- Joins the two side walls of a belt-drive box to the carriage plate behind them. The robot's arm hangs from that box.
- Datum: the drive pulley's axis, in the middle of the box; x across, y back, z up.
- Walls: inner faces at x = ±24. The right one has M5 screws at y = 84 and z = -37, -24, 11, 46 and 59; the left one at y = 91 and z = -25, 8 and 40.
- Carriage plate: face at y = 111, 12 mm thick, with M6 threads at x = 0 and z = -22, 14 and 50. Two 6 mm dowels at x = -17, z = -22 and 50, stand out 8 mm.
- The box's lid ends at y = 55.
- Load: up to 200 N·m tipping the box about x, with 900 N along y, in either direction, when an arm that runs on is caught at the end of its stroke.
- 120 a year.

Everything on the arm passes through this joint, so I make it one solid block of 6061-T6, 48 mm wide to fill the box, 108 mm high and 38 mm deep. A folded or welded bracket would give way at its corners just where the walls must stay square.

Three M6 screws in counterbores pull it onto the carriage plate. With 38 mm of depth and the heads sunk 7 mm, an M6 × 40 reaches 9 mm into the plate. Under 200 N·m the block would tip over one end. The upper end is the worse: the furthest screw, 87 mm away, then takes about 1,700 N, and the 900 N along y adds 300 N. That is far below its clamping force.

Two holes of 6.03 mm slip over the dowels, so the box returns to its place after service. The walls' M5 threads are 13 mm deep and stop short of the M6 screws on the centre line.

The block is milled from bar in two set-ups, with the threads in its sides made in a jig.

The model, in CadQuery:

```python
"""Tie block."""

import cadquery as cq

PITCH = {3: 0.5, 4: 0.7, 5: 0.8, 6: 1, 8: 1.25, 12: 1.75}
CLEAR = {3: 3.4, 4: 4.5, 5: 5.5, 6: 6.6, 8: 9}
COUNTERBORE = {3: (6.5, 3.5), 4: (8, 4.5), 5: (9.5, 5.5), 6: (11, 7)}
DOWEL_D = 6
PIN_PLAY = 0.03
DOWEL_FREE = DOWEL_D + PIN_PLAY
PLATE_T = 8
PULLEY_OUT = 32  # from the reducer's face to the middle of its pulley
STRIP_GUIDE = dict(w=15, h=15, pitch=60, hole=4.5, head=7.5, sink=5.3, top=28, gap=4.3, width=34, length=61.4, holes=26, thread=4, deep=5)
BEAM_Y = 115
RAIL_SEAT = 1
HEAD_Y = -35
BOX_X = PULLEY_OUT - PLATE_T
CARRIAGE_T = 12
CARRIAGE_Y = BEAM_Y + RAIL_SEAT - STRIP_GUIDE["top"] - HEAD_Y
TIE_BLOCK_Y, TIE_BLOCK_Z, TIE_BLOCK_BOLTS = 73, (-43, 65), (-22, 14, 50)
TIE_BLOCK_DOWELS = [(-17, z) for z in TIE_BLOCK_BOLTS[::2]]
SIDE_SCREWS = [(84, 11 + z) for z in (-48, -35, 0, 35, 48)]
MOTOR_PLATE_SCREWS = [(91, z) for z in (-25, 8, 40)]


def tapped(body, plane, points, size, depth):
    """Blind threads, drilled three pitches deeper."""
    drill = round(size - PITCH[size] + 0.01, 1)
    return (
        body.copyWorkplane(plane)
        .pushPoints(points)
        .hole(size, depth)
        .copyWorkplane(plane)
        .pushPoints(points)
        .hole(drill, depth + 3 * PITCH[size])
    )


CARRIAGE_FRONT = CARRIAGE_Y - CARRIAGE_T

block = (
    cq.Workplane("XY", origin=(0, (TIE_BLOCK_Y + CARRIAGE_FRONT) / 2, sum(TIE_BLOCK_Z) / 2))
    .box(2 * BOX_X, CARRIAGE_FRONT - TIE_BLOCK_Y, TIE_BLOCK_Z[1] - TIE_BLOCK_Z[0])
    .edges("|Y")
    .fillet(1)
)
block = (
    block.copyWorkplane(cq.Workplane("XZ", origin=(0, TIE_BLOCK_Y, 0)))
    .pushPoints([(0, z) for z in TIE_BLOCK_BOLTS])
    .cboreHole(CLEAR[6], *COUNTERBORE[6])
)
block = (
    block.copyWorkplane(cq.Workplane("ZX", origin=(0, CARRIAGE_FRONT, 0)))
    .pushPoints([(z, x) for x, z in TIE_BLOCK_DOWELS])
    .hole(DOWEL_FREE, 10)
)
block = tapped(block, cq.Workplane("YZ", origin=(BOX_X, 0, 0)), SIDE_SCREWS, 5, 13)
block = tapped(block, cq.Workplane("ZY", origin=(-BOX_X, 0, 0)), [(z, y) for y, z in MOTOR_PLATE_SCREWS], 5, 13)

result = block
```
